In a prosthetic hand, two fingers share one drive, and each hangs on a spring so that it can stop while the other closes; this piece ties a finger's 0.6 mm cord to its spring. It slides in a 5.8 mm plastic bore, where, measured from the bore's floor, the spring (5.4 mm outside, 3.8 mm inside) stands 21.5 mm tall under 21 N and a cross pin holds the piece in from 23 mm on; the cord leaves through a 1.2 mm hole in the floor, and its knot is 2 mm across and 3 mm long. The spring, of 3.3 N/mm, must work up to at least 42 N but never close solid, at 12 mm, even when a carried load pulls with 119 N; 40 pieces are needed a year.

One turned piece can seat the spring, hold the knot and limit the travel. Free-cutting brass suits the small bores and slides well in plastic.

The head is 5.6 mm across, 0.2 mm under its bore, and 1.5 mm thick, which fills the gap between spring and cross pin. The 3.5 mm stem guides the spring from inside.

Its length of 15 mm sets the stop. It lands on the floor after 6.5 mm of travel, at 21.5 + 6.5 × 3.3 = 43 N, with the spring still 3 mm from solid. Any heavier pull goes straight through the stem into the floor.

The knot lies in a 2 mm pocket drilled 10 mm deep from the head. That leaves only 6.5 mm for the 0.8 mm drill that makes the cord's way; right through, it would have to go 16.5 mm, over 20 times its diameter. The pocket's wall is 0.75 mm, and 43 N stresses it by about 7 MPa.

The model, in CadQuery:

```python
"""Plunger. Z = 0 is the head's underside, where the spring bears, at rest 21.5 mm above the bore's floor; +Z points out of the bore."""

import cadquery as cq

KNOT_HOLE_D = 0.8
KNOT_D = 2
PLUNGER_D, PLUNGER_HEAD, PLUNGER_STEM_D, PLUNGER_STEM, PLUNGER_POCKET = 5.6, 1.5, 3.5, 15, 10
LEAD_IN = 0.3

result = (
    cq.Workplane("XY")
    .circle(PLUNGER_D / 2)
    .extrude(PLUNGER_HEAD)
    .faces("<Z")
    .workplane()
    .circle(PLUNGER_STEM_D / 2)
    .extrude(PLUNGER_STEM)
    .faces("<Z")
    .edges()
    .chamfer(LEAD_IN)
    .faces(">Z")
    .workplane()
    .cboreHole(KNOT_HOLE_D, KNOT_D, PLUNGER_POCKET)
)
```
